- Floor and two long walls of the case for a mower's controller. Separate plates close both ends, and a lid with a foam seal closes the top.
- Datum: the shelf under the board's centre; x toward the machine's middle, y forward, z up, in mm.
- Board: 120 in x, 144 in y, on six 10 mm standoffs that press into 4.2 holes: (±55, ±67), (-36, 6.5), (25, -3).
- Shelf: M6 bolts at x = -26 and 30, y = ±34. It reaches from x = -86 to 129 and y = -96 to 111.
- Six M16 cable glands face the machine's middle: y = -64 to 56 in steps of 24, z = 53.
- The lid's M6 screws enter the outer wall at y = ±62, z = 27.
- A silencer's shield hangs 202 above the shelf.
- Engine vibration, rain, pressure washing. 150 a year.

With the ends made as separate plates, this piece becomes a plain channel of 2 mm DC01 with two bends. Every seam then lies at an end, where it can be welded all round and kept tight.

The channel is 138 mm wide inside, which leaves 7 mm or more beside the board, and 160 mm long. The walls rise 81 mm from the floor, so the cables can turn from the board up to the glands. Their straight top edges give the seal a level rim.

The gland holes are 16.5 mm and lie in the wall toward the machine, away from brush. The opposite wall has two 8.7 mm holes for clinch nuts, since 2 mm of sheet is too thin for an M6 thread. The four shelf bolts sit under the board. There are 8 mm below it, enough for low button heads.

The model, in build123d:

```python
"""Control box. A channel; its two ends are welded in all round.
Drawn in the machine's coordinates: the brief's datum lies at (-409, 654, 375), and the axes run the same way."""

import math
from build123d import *

X = Vector(1, 0, 0)
Z = Vector(0, 0, 1)
BEND_R = {1: 1, 1.5: 1.5, 2: 2.5, 3: 4, 4: 5, 5: 6, 6: 8}  # inside radius for each sheet thickness
CLEAR = {3: 3.4, 4: 4.5, 5: 5.5, 6: 6.6, 8: 9, 10: 11, 12: 13.5, 16: 17.5}  # clearance holes
CLINCH_HOLE = 8.7
SHELF_Z = 375
BOX_X = (-476, -338)
BOX_Y = (576, 732)
BOX_TOP = 458
BOX_T = 2
LID_SCREWS = [(592, 402), (716, 402)]
BOX_BOLTS, GLANDS = [(x, y) for x in (-435, -379) for y in (620, 688)], [(590 + 24 * k, 428) for k in range(6)]
BOARD_STANDOFF = 10
STANDOFF_HOLE = 4.2
BOARD_HOLES = [*[(u, v) for u in (-55, 55) for v in (-67, 67)], (-36, 6.5), (25, -3)]  # the inner two keep it from ringing with the engine
BOARD_AT = Vector(-409, 654, SHELF_Z + BOARD_STANDOFF)


def along(point, way, x_dir=None):
    """A place at point whose z axis runs that way."""
    return Location(Plane(Vector(point), x_dir=x_dir, z_dir=Vector(way)))


def normal_of(corners):
    return sum((a.cross(b) for a, b in zip(corners, [*corners[1:], corners[0]])), Vector()).normalized()


def flange(a, b, way, length, inset=0.0, taper=0.0):
    """The corners of a flange on the edge from a to b."""
    a, b, way = Vector(a), Vector(b), Vector(way).normalized()
    edge = (b - a).normalized()
    a, b = a + edge * inset, b - edge * inset
    return [a, b, b + way * length - edge * taper, a + way * length + edge * taper]


def fold(t, side, *faces, inside=None):
    """Folded sheet of thickness t, lying on that side of the first face. Each further face starts with an edge that lies on an edge of an
    earlier one, and is bent from it; a flange that ends short of the corner gets a relief."""
    faces = [[Vector(p) for p in corners] for corners in faces]
    if normal_of(faces[0]).dot(Vector(side)) < 0:
        faces[0].reverse()
    flats = [Face(Wire.make_polygon(corners)) for corners in faces]
    bends = []

    def strip(start, edge, inward, u0, u1, depth):
        return Face(Wire.make_polygon([start + edge * u + inward * v for u, v in ((u0, -0.5), (u1, -0.5), (u1, depth), (u0, depth))]))

    for j, child in enumerate(faces[1:], 1):
        i, a, b = next((i, a, b) for i, parent in enumerate(faces[:j]) for a, b in zip(parent, [*parent[1:], parent[0]])
                       if all((p - a).length + (b - p).length - (b - a).length < 1e-6 for p in child[:2]))
        edge, length = (b - a).normalized(), (b - a).length
        u0, u1 = sorted((p - a).dot(edge) for p in child[:2])
        if (child[1] - child[0]).dot(edge) > 0:
            child.reverse()
        n0, n1 = normal_of(faces[i]), normal_of(child)
        in0, in1 = n0.cross(edge), edge.cross(n1)
        convex = in1.dot(n0) < 0
        radius = (inside or BEND_R[t]) + (0 if convex else t)
        back = radius * math.tan(math.radians(n0.get_angle(n1)) / 2)
        cuts = [strip(a, edge, in0, u0 if u0 > 3 * t else -3 * back, u1 if length - u1 > 3 * t else length + 3 * back, back)]
        cuts += [strip(a, edge, in0, u, u + t, back + t) for u, room in ((u0 - t, u0), (u1, length - u1)) if room > 3 * t]
        flats[i] = flats[i].cut(*cuts).faces().sort_by(SortBy.AREA)[-1]
        flats[j] = flats[j].cut(strip(a, edge, in1, u0 - 4 * back, u1 + 4 * back, back)).faces().sort_by(SortBy.AREA)[-1]
        bends.append((i, j, a, edge, in0, in1, n0, n1, back, radius if convex else -radius, u0, u1))
    solids = [Solid.extrude(flat, normal_of(corners) * t) for flat, corners in zip(flats, faces)]
    for i, j, a, edge, in0, in1, n0, n1, back, radius, u0, u1 in bends:
        for k, inward in ((i, in0), (j, in1)):
            ends = [(Vector(v) - a).dot(edge) for v in flats[k].vertices() if abs((Vector(v) - a).dot(inward) - back) < 1e-5]
            u0, u1 = max(u0, min(ends)), min(u1, max(ends))
        centre, middle = a + edge * u0 + in0 * back - n0 * radius, (n0 + n1).normalized()
        arcs = [Edge.make_three_point_arc(*(centre + n * r for n in (n0, middle, n1))) for r in (radius, radius + t)]
        rims = [Edge.make_line(centre + n * radius, centre + n * (radius + t)) for n in (n0, n1)]
        solids.append(Solid.extrude(Face(Wire([*arcs, *rims])), edge * (u1 - u0)))
    return solids[0].fuse(*solids[1:], tol=1e-5).clean() if bends else solids[0]


def holes(points, way, d, reach):
    """Round holes at these points, which reach so far to both sides."""
    with Locations(*[along(p, way) for p in points]):
        Cylinder(d / 2, 2 * reach, mode=Mode.SUBTRACT)


z, (rear, front) = SHELF_Z + BOX_T, (BOX_Y[0] - BOX_T, BOX_Y[1] + BOX_T)
floor = [Vector(x, y, z) for x, y in ((BOX_X[0], front), (BOX_X[0], rear), (BOX_X[1], rear), (BOX_X[1], front))]
with BuildPart() as part:
    add(fold(BOX_T, -Z, floor, *[flange(a, b, Z, BOX_TOP - z) for a, b in (floor[:2], floor[2:])]))
    holes([(*p, z) for p in BOX_BOLTS], Z, CLEAR[6], BOX_T + 1)
    holes([(BOARD_AT.X + u, BOARD_AT.Y + v, z) for u, v in BOARD_HOLES], Z, STANDOFF_HOLE, BOX_T + 1)
    holes([(BOX_X[1], *p) for p in GLANDS], X, 16.5, BOX_T + 1)
    holes([(BOX_X[0], *p) for p in LID_SCREWS], X, CLINCH_HOLE, BOX_T + 1)

result = part.part
```
